The user holds our wheel lock by the end of its tube and pulls the other end out with up to 40 N. Please design the hand grip for that end.

Take the grip's mouth as zero. The tube there is covered in soft vinyl, 21.5 mm in diameter, and ends squarely at 81 mm. The vinyl has a round ridge at 18 mm, 0.6 mm high with a 2 mm profile radius. Nothing stands beyond the tube's end. To fit its storage space, the grip must stay within 20 mm of the axis.

It will sit in parked cars between -20 and 80 °C, and must neither slide off nor turn loosely in a damp hand. It has to go on by hand pressure, after the vinyl is finished. We need 100,000 a year.

A grip that stretches on needs no glue or screw, so I mould it in TPE. Its 20.9 mm bore is 0.6 mm under the vinyl's diameter, about 3% of stretch. A matching groove at 18 mm drops over the ridge, to keep the grip from sliding off when heat relaxes that stretch; whether it then turns is to be tested.

The bore is 81 mm deep and the end is closed by 3 mm, which covers the tube's edge. The body is 25 mm across, leaving about 2 mm of wall: soft enough to strip off the moulding core despite the groove.

Three rings of eight pads stand 0.8 mm proud for a damp hand. The gaps between pads widen outward, so the soft pads can flex out of a two-part mould. The mouth flares to 26.6 mm, level with the pads, and a rim of the same diameter runs round the closed end. Its outer edge is rounded at 3 mm.

The part in FreeCAD (millimetres):

```python
"""Grip."""

import FreeCAD as App
import Part
from FreeCAD import Vector

COAT_REAR_D = 21.5
GRIP_L = 84
GRIP_D = 25
GRIP_END = 3
GRIP_SQUEEZE = 0.6
RIDGE_AT, RIDGE_H, RIDGE_R = 18, 0.6, 2  # a ridge round the coat keeps the grip on in a hot car
PADS, PAD_RINGS, PAD_START, PAD_PITCH, PAD_L, PAD_H, PAD_GAP = 8, 3, 7, 24.5, 22, 0.8, 1.4
FLARE_L, RIM_L, RIM_R = 5, 4, 3  # the mouth flares to the pads' height, and a rim runs round the closed end

Z_AXIS = Vector(0, 0, 1)


def ridge(d):
    """A round ridge on a cylinder of that diameter."""
    return Part.makeTorus(d / 2 + RIDGE_H - RIDGE_R, RIDGE_R)


def grip_bore():
    d = COAT_REAR_D - GRIP_SQUEEZE
    bore = Part.makeCylinder(d / 2, GRIP_L - GRIP_END)
    return bore.fuse(ridge(d).translated(Vector(0, 0, RIDGE_AT)))


def pad_ring():
    outline = [(-0.2, -PAD_GAP / 2), (2, -PAD_GAP / 2 - 2), (2, PAD_GAP / 2 + 2), (-0.2, PAD_GAP / 2)]
    points = [Vector(GRIP_D / 2 + x, y, 0) for x, y in outline]
    gap = Part.Face(Part.makePolygon(points + points[:1])).extrude(Vector(0, 0, PAD_L))
    gaps = [gap.rotated(Vector(), Z_AXIS, k * 360 / PADS) for k in range(PADS)]
    ring = Part.makeCylinder(GRIP_D / 2 + PAD_H, PAD_L).cut(gaps)
    return ring.rotated(Vector(), Z_AXIS, 180 / PADS)


def make_grip():
    r, raised = GRIP_D / 2, GRIP_D / 2 + PAD_H
    grip = turned([(0, 0), (raised, 0), (r, FLARE_L), (r, GRIP_L - RIM_L), (raised, GRIP_L - RIM_L), (raised, GRIP_L), (0, GRIP_L)])
    end_edges = [e for e in grip.Edges if abs(e.CenterOfMass.z - GRIP_L) < 1e-4]
    grip = grip.makeFillet(RIM_R, end_edges)
    pads = pad_ring()
    for k in range(PAD_RINGS):
        grip = grip.fuse(pads.translated(Vector(0, 0, PAD_START + k * PAD_PITCH)))
    return grip.cut(grip_bore())


def turned(outline):
    points = [Vector(x, 0, z) for x, z in outline]
    return Part.Face(Part.makePolygon(points + points[:1])).revolve(Vector(), Z_AXIS, 360)


result = make_grip()
Part.show(result)
```
